This part swings a piano-playing finger 15 degrees each way about a vertical axis. The datum is that axis at the top of a servo horn, a bar 8.88 mm wide and 14 mm long with an M3 thread in its middle. The plate above is 29.5 mm up and carries a 6 mm pin on the same axis.

The finger turns on a 3 mm cross pin, 48 mm forward and 19 mm up, in two flanged bearings of 7 mm diameter whose bodies are 2.2 mm long behind the flange. Its hub is 8.9 mm wide. A rope pulls its heel straight back at 7 mm height with up to 33 N, through the swing axis, where it must bend gently. A 6 mm coil spring round the rope pushes the heel forward from y = 32 mm. The tip presses a key with 3.8 N, 117 mm ahead of the axis. Neighbours stand 23.5 mm to the side; the controller lets a finger swing only 7 degrees toward one that stands still, and all 15 if that one swings too. We need 50 a year.

Key and rope both tilt the root backward: (3.8 x 117 + 33 x 7) / 25 = 27 N at the top. A servo horn shouldn't hold that alone, so a column 28 mm high ends in a seat for a bronze bush on the upper pin. The horn lies in a 9 mm groove underneath, which transmits the swing, and one M3 screw holds it.

From the column a low arm runs forward beneath the rope and rises to a fork. The slot is 9 mm wide for the hub, and the 2.2 mm cheeks match the bearing bodies. The whole root is 13.4 mm wide. The groove continues under the arm, yet the stress there is only about 11 MPa.

At rope height the column has a 5 mm bore for a trumpet-shaped liner, so the rope bends gently when the finger swings. The wall before the fork has a 1 mm deep seat for the spring and a 2.5 mm hole for the rope. I mill it from 6061.

The model, in build123d:

```python
"""Finger root. Swings between the servo's horn and a pin under the top plate; the wire crosses the swing axis through it."""

import math
from build123d import *

CLEAR = {2: 2.4, 3: 3.4, 4: 4.5, 5: 5.5, 10: 11}
X, Y, Z = Vector(1, 0, 0), Vector(0, 1, 0), Vector(0, 0, 1)
HORN_W = 9
ROOT_SKIRT = 3.5
ROOT_W, ROOT_BACK, ROOT_H, ROOT_WALL, ROOT_EYE, ROOT_FLOOR, ROOT_ARM = 13.4, 7, 28, 33, 5.5, 3.5, 4
BUSH_L = 6
BUSH_SEAT = 8.98
PIVOT_Y, PIVOT_Z, WIRE_ARM = 48, 19, 12  # the cross pin's place, and how far below it the rope runs
WIRE_WAY = 2.5
FAIRLEAD_SEAT = 5
PIVOT_SEAT = 7.03
SEAT_D = 6.3
SEAT = 1


def wrap(circles):
    """The face inside a band laid anticlockwise round circles (x, y, r); r < 0 is a hollow, 0 a corner."""
    spans = []
    for (xa, ya, ra), (xb, yb, rb) in zip(circles, circles[1:] + circles[:1]):
        way = math.atan2(yb - ya, xb - xa) + math.asin((ra - rb) / math.hypot(xb - xa, yb - ya))
        out = Vector(math.sin(way), -math.cos(way))
        spans.append((Vector(xa, ya) + out * ra, Vector(xb, yb) + out * rb))
    edges = []
    for (a, b), (c, _), (*_, r) in zip(spans, spans[1:] + spans[:1], circles[1:] + circles[:1]):
        edges.append(Edge.make_line(a, b))
        if r:
            edges.append(Edge.make_tangent_arc(b, b - a, c))
    return Face(Wire(edges))


def mouths(points, along):
    return Locations(*[Plane(origin=p, z_dir=along) for p in points])


def hole(points, along, d, depth):
    """Plain holes from these points."""
    with mouths(points, along):
        Cylinder(d / 2, depth, align=(Align.CENTER, Align.CENTER, Align.MIN), mode=Mode.SUBTRACT)


def lead_in(points, along, d, size=0.5):
    """A chamfer at the mouth of each hole."""
    with mouths(points, along):
        Cone(d / 2 + size, d / 2, size, align=(Align.CENTER, Align.CENTER, Align.MIN), mode=Mode.SUBTRACT)


def slab(xs, ys, zs, mode=Mode.ADD):
    """A block between two values on each axis."""
    with Locations((sum(xs) / 2, sum(ys) / 2, sum(zs) / 2)):
        Box(*(abs(b - a) for a, b in (xs, ys, zs)), mode=mode)


def both(half):
    return -half, half


ROOT_WIRE_Z = PIVOT_Z - WIRE_ARM


def root_outline():
    """In y and z, from the top of the horn: column, arm, the spring's wall and the eye."""
    return wrap([(1 - ROOT_BACK, 1 - ROOT_SKIRT, 1), (ROOT_WALL, 4 - ROOT_SKIRT, 4), (PIVOT_Y, PIVOT_Z, ROOT_EYE), (ROOT_WALL - 2, 11, 2),
                 (ROOT_WALL - 7.5, ROOT_ARM + 3.5, -3.5), (ROOT_BACK + 3.5, ROOT_ARM + 3.5, -3.5), (ROOT_BACK - 1, ROOT_H - 1, 1), (1 - ROOT_BACK, ROOT_H - 1, 1)])


with BuildPart() as root:
    extrude(Plane.YZ * root_outline(), ROOT_W / 2, both=True)
    slab(both(HORN_W / 2), (ROOT_WALL, 2 * PIVOT_Y), both(2 * PIVOT_Z), Mode.SUBTRACT)
    slab(both(HORN_W / 2), both(PIVOT_Y), (-ROOT_SKIRT, 0), Mode.SUBTRACT)
    hole([(-ROOT_W / 2, PIVOT_Y, PIVOT_Z)], X, PIVOT_SEAT, ROOT_W)
    for side in (1, -1):
        lead_in([(side * ROOT_W / 2, PIVOT_Y, PIVOT_Z)], -X * side, PIVOT_SEAT, 0.3)
    hole([(0, 0, 0)], Z, CLEAR[3], ROOT_H)
    hole([(0, 0, ROOT_FLOOR)], Z, 6, ROOT_H)
    hole([(0, 0, ROOT_H)], -Z, BUSH_SEAT, BUSH_L)
    lead_in([(0, 0, ROOT_H)], -Z, BUSH_SEAT, 0.3)
    hole([(0, -ROOT_BACK, ROOT_WIRE_Z)], Y, FAIRLEAD_SEAT, 2 * ROOT_BACK + 2)
    lead_in([(0, -ROOT_BACK, ROOT_WIRE_Z)], Y, FAIRLEAD_SEAT, 0.3)
    hole([(0, ROOT_WALL, ROOT_WIRE_Z)], -Y, SEAT_D, SEAT)
    hole([(0, ROOT_WALL, ROOT_WIRE_Z)], -Y, WIRE_WAY, 6)

result = root.part
```
